Children join and hinge the parts of a toy crane with this pin, and take it out again by thumb.

- Datum: outer face of the first part, z = 0, going in.
- First part: counterbore 12.6 mm across and 1.4 mm deep. Nothing may stand out of it.
- Then bores of 9.38 mm. Some have four corner keys whose flanks lie 2.34 mm from the axis, and must turn with the pin.
- In two places the last bore, from z = 16 to 22.6, is 9.6 mm and must turn freely on the pin. Behind it there is 2.5 mm of room.
- In two others the stack ends at z = 16, with open space behind.
- Shear: up to 20 N at z = 8.
- At most 30 N to push in or out, many times over.
- 200,000 a year.

Repeated snapping calls for a springy, slippery plastic, so the pin is moulded in acetal, lying down, with a slide at each end.

The shank is 9.4 mm with four keyways. Two crossed slits, 15 mm long, make four fingers that end in a 10 mm bead. In a 9.38 mm bore each finger closes by 0.31 mm. A nose of 20° leads in, and a back of 30° lets go again. The forces are estimated at 20 N in and 25 N out, to be tested.

The bead starts at 22.6 mm, right behind the deepest bore. The tip ends at 24.6 mm, where a thumb can press it if the far side is open. In the 16 mm stacks it stands out 8.6 mm and can slide before it catches, which is the price of one length.

The head is 12.2 x 1.4 mm and lies flush. A flat on its rim takes the gate's mark. A blind bore from the head keeps the walls thin.

CAD program (CadQuery, mm):

```python
"""Snap pin."""

from math import radians, tan
import cadquery as cq

DRAFT = 0.6
WALL = 1.4
LEAD = 0.3  # lead-in of bores and shafts
AXLE_D = 9.4
AXLE_KEY = 2.3  # from the axis to the flanks of the four keyways
AXLE_BORE = 4.2
HEAD_D, HEAD_H = 12.2, 1.4
HEAD_GROOVE, HEAD_NOTCH = (6.4, 9, 0.6), 1  # inner and outer diameter, depth; width of the notch in its rim
SLIT_W, SNAP_SLIT_L = 1.4, 15  # slits of an axle with a bead
BEAD_D, BEAD_CREST, BEAD_PROUD = 10, 0.2, 0.6  # the tip stands so far out of its seat, for a thumb to push it back
BEAD_BACK, TIP_ANGLE = 30, 20  # cones to the axis: the bead lets go over the first, and every tip enters by the second
SHORT_AXLE = 24
GATE_FLAT = 0.4
UP = (True, True, False)


def turned(*profile):
    """A solid of revolution about z, from (radius, z) corners."""
    return cq.Workplane("XZ").polyline(profile).close().revolve(360, (0, 0, 0), (0, 1, 0))


def rod(d, z0, z1):
    """Diameter d at z0, narrowing toward z1."""
    return turned((0, z0), (d / 2, z0), (d / 2 - abs(z1 - z0) * tan(radians(DRAFT)), z1), (0, z1))


def nose(d, start, end):
    """The cone by which a tip of diameter d enters a bore."""
    return (d / 2, start), (d / 2 - (end - start) * tan(radians(TIP_ANGLE)), end)


def bead(d, length):
    """The end of a shank of diameter d. Its four fingers close by 0.3 in a tight bore, at 25 MPa: it goes in with 20 N, and comes out with 25 N, or with 15 N from a running bore."""
    on_cone = lambda across: length - HEAD_H + (across - AXLE_D) / 2 / tan(radians(BEAD_BACK))
    return (d / 2, on_cone(d)), (BEAD_D / 2, on_cone(BEAD_D)), *nose(BEAD_D, on_cone(BEAD_D) + BEAD_CREST, length + BEAD_PROUD)


def axle(length, tip, slit=SNAP_SLIT_L):
    """A hollow axle with a head at z = 0, four keyways and a tip, given as (radius, z) corners, that two slits make springy."""
    r = AXLE_D / 2
    part = turned((0, 0), (HEAD_D / 2 - LEAD, 0), (HEAD_D / 2, LEAD), (HEAD_D / 2, HEAD_H - 0.05), (r, HEAD_H), *tip, (0, length))

    # A flat on the +x side of the rim, which leaves room for the gate's vestige.
    part = part.cut(cq.Workplane("XY", origin=(HEAD_D / 2, 0, 0)).box(2 * GATE_FLAT, HEAD_D, HEAD_H, centered=UP))

    keyways = (
        cq.Workplane("XY", origin=(0, 0, HEAD_H))
        .rarray(2 * AXLE_KEY + r, 2 * AXLE_KEY + r, 2, 2)
        .box(r, r, length, centered=UP)
    )
    part = part.cut(keyways)

    end = cq.Plane(origin=(0, 0, length), xDir=(1, 0, 0), normal=(0, 0, -1))
    for w, l in ((SLIT_W, HEAD_D), (HEAD_D, SLIT_W)):
        part = part.cut(cq.Workplane(end).rect(w, l).extrude(slit, taper=DRAFT))

    return part.cut(rod(AXLE_BORE, 0, length - slit - WALL))


inner, outer, deep = HEAD_GROOVE
notches = (
    cq.Workplane("XY")
    .pushPoints([(0, -(outer + HEAD_D) / 4), (0, (outer + HEAD_D) / 4)])
    .box(HEAD_NOTCH, HEAD_D - outer, deep, centered=UP)
)

result = (
    axle(SHORT_AXLE + BEAD_PROUD, bead(AXLE_D, SHORT_AXLE))
    .cut(turned((inner / 2, 0), (outer / 2, 0), (outer / 2 - 0.1, deep), (inner / 2 + 0.1, deep)))
    .cut(notches)
)
```
